Design the plate that joins a tie-rod oil cylinder to the gear housing of a tool changer. All positions are centred on the cylinder's axis.

- Four M10 tie rods on a 53 mm square end in this plate and hold the cylinder together.
- The cylinder's end cover, 70 mm square, lies on its outer face. The cover's 44.7 mm nose passes through into the housing and must be free to float a little until the rod lines up.
- Housing: pad 120 x 76 with M8 threads on 97 x 54. The screws have 16 mm washers.
- Spacers hold the plate 3 mm off the pad. They lie under the screws, from 36.5 to 58.5 mm on each side.
- At stall the cylinder pulls away from the pad with 6,870 N.
- Surroundings: coolant mist.
- 400 a year.

With only 3 mm behind the plate there is no room for nuts on the tie rods, so they screw into the plate itself. Its 12 mm thickness gives each M10 thread more than its own diameter in length.

The same thickness has to resist bending. The tie rods pull 26.5 mm from the axis and the screws hold at 48.5, a lever of 22 mm: 6,870 / 2 x 22 = 75,600 N mm. The weakest section runs through the central bore, where 25 mm of width remains: 25 x 12² / 6 = 600 mm³, so 126 MPa. C45 carries that with a good margin.

The plate is 117 x 70 mm: the washers end 2 mm inside its sides and level with its top and bottom edges. The bore is 45 mm, which lets the 44.7 nose float. Holes of 9 mm take the M8 screws.

It is milled, tumbled to remove burrs, and blackened.

The model, in build123d:

```python
"""Flange plate."""

from build123d import *

RACK_D = 45
FLANGE_T = 12
FLANGE_W = 117
FLANGE_SCREWS = (97, 54)
COVER = 70
TIE_D = 10
TIE_SQUARE = 53
UP = (Align.CENTER, Align.CENTER, Align.MIN)

with BuildPart() as part:
    Box(FLANGE_W, COVER, FLANGE_T, align=UP)
    chamfer(part.edges().filter_by(Axis.Z), 1)
    Hole(RACK_D / 2)
    with GridLocations(*FLANGE_SCREWS, 2, 2):
        Hole(4.5)
    with GridLocations(TIE_SQUARE, TIE_SQUARE, 2, 2):
        Hole(TIE_D / 2)

result = part.part
```
